In a drone's outrunner motor, fourteen magnets turn round the stator inside an aluminium bell. A ring behind them must close the magnetic circuit. Datum: the bell's lower rim, z up, in mm.

- Bell: bore 26.9, free from z = 0 to 8.5; the ring is bonded in. In the shoulder above, fourteen notches, open up to z = 9.4, space the magnets and take their upper ends.
- Magnets: 8 high, 4.4 wide, 1 thick, 0.26 g each, with their backs on a 12.18 radius. They are bonded to the ring and must start at z = 1.3 without a fixture.
- Stator: 22 in diameter, and must not be touched.
- Flux: about 0.9 T at the magnets' faces.
- Speed: 32,000 rpm.
- Outdoor air, some damp.
- Quantity: 20,000 a year.

Aluminium carries no flux, so the ring must be steel. It is a plain round part needed in large numbers, so free-cutting steel, turned from tube, suits it. A blackened finish slows rust.

Bell and magnets leave a wall of 1.23 mm. Half of each magnet's flux turns each way round the ring: 0.9 x 4.4 / 2 / 1.23 = 1.6 T, still below the saturation of mild steel.

A lip 1.3 mm high at the lower end reaches in to 23.2 mm. The magnets stand on it, which sets their height without a fixture. It stays 0.6 mm clear of the stator. At full speed each magnet presses outward with 0.00026 x 0.0117 x 3,351² = 34 N, straight into the ring and not on its bond.

The outside is 0.02 mm under the bore in radius, for adhesive. A 0.3 mm chamfer on the upper edge leads it into the bell.

The model, in CadQuery:

```python
"""Flux ring."""

import cadquery as cq

EDGE_BREAK = 0.3
GLUE_GAP = 0.02
RING_ID, RING_LIP_D, RING_LIP_H = 24.4, 23.2, 1.3
BELL_BORE = 26.9
BELL_Z = 5.3
COMB_Z = 13.8
RING_H = COMB_Z - BELL_Z


def turned(corners):
    """A half section (r, z), revolved about z."""
    return cq.Workplane("XZ").polyline(corners).close().revolve(360, (0, 0), (0, 1))


def make_flux_ring():
    outer, c = BELL_BORE / 2 - GLUE_GAP, EDGE_BREAK
    return turned(
        [
            (RING_LIP_D / 2, 0),
            (outer, 0),
            (outer, RING_H - c),
            (outer - c, RING_H),
            (RING_ID / 2, RING_H),
            (RING_ID / 2, RING_LIP_H),
            (RING_LIP_D / 2, RING_LIP_H),
        ]
    )


result = make_flux_ring()
```
